A gripper's guide rail is screwed to the underside of an aluminium housing, directly below a pressurised bore. The housing is too thin there for good threads, so a loose part inside it must provide them.

- The housing has a closed channel above the rail, 6.8 mm wide, 3.4 mm high and 300 mm long, open at both ends until caps shut it.
- The channel's floor is 1.5 mm thick, with 3.4 mm holes for the screws.
- Thirteen M3 screws come from below at 24.5 mm pitch, symmetrical about the middle. Each reaches 2.9 mm past the channel's floor.
- Each is tightened to 3.5 kN, and the joint must keep that at up to 80 °C.
- The part is slid in from one end and can't be reached afterwards.
- 800 a year, at low cost.

Each thread has only 2.9 mm to hold 3.5 kN. Taking three quarters of the thread's cylinder as metal, that is 3,500 / (0.75 × π × 3 × 2.9) = 171 MPa in shear, which would be beyond the yield of ordinary aluminium. C45 takes it.

One long bar beats thirteen loose nuts: it can't turn in the channel, and once a single screw has caught, all the other threads stand over their holes. I use 6 × 3 mm, a size of bright flat bar, so its long faces need no machining. In the channel it has 0.4 mm a side and 0.4 mm in height, enough to slide in easily.

It is sawn to 299.4 mm, just short of the caps, so the bar's ends also place the threads within 0.3 mm of their holes. The thirteen M3 holes are drilled and tapped right through in a jig. Blackening is protection enough inside a closed channel.

The model, in FreeCAD:

```python
"""Nut bar."""

import FreeCAD as App
import Part
from FreeCAD import Vector

RAIL_PITCH = 24.5
RAIL_SCREWS = 13
NUT_BAR_L, NUT_BAR_W, NUT_BAR_T = 299.4, 6, 3  # steel threads for the rail's screws
RAIL_XS = [(k - (RAIL_SCREWS - 1) / 2) * RAIL_PITCH for k in range(RAIL_SCREWS)]

bar = Part.makeBox(NUT_BAR_L, NUT_BAR_W, NUT_BAR_T, Vector(-NUT_BAR_L / 2, -NUT_BAR_W / 2, 0))
holes = [Part.makeCylinder(3 / 2, NUT_BAR_T + 2, Vector(x, 0, -1)) for x in RAIL_XS]

result = bar.cut(holes)
Part.show(result)
```
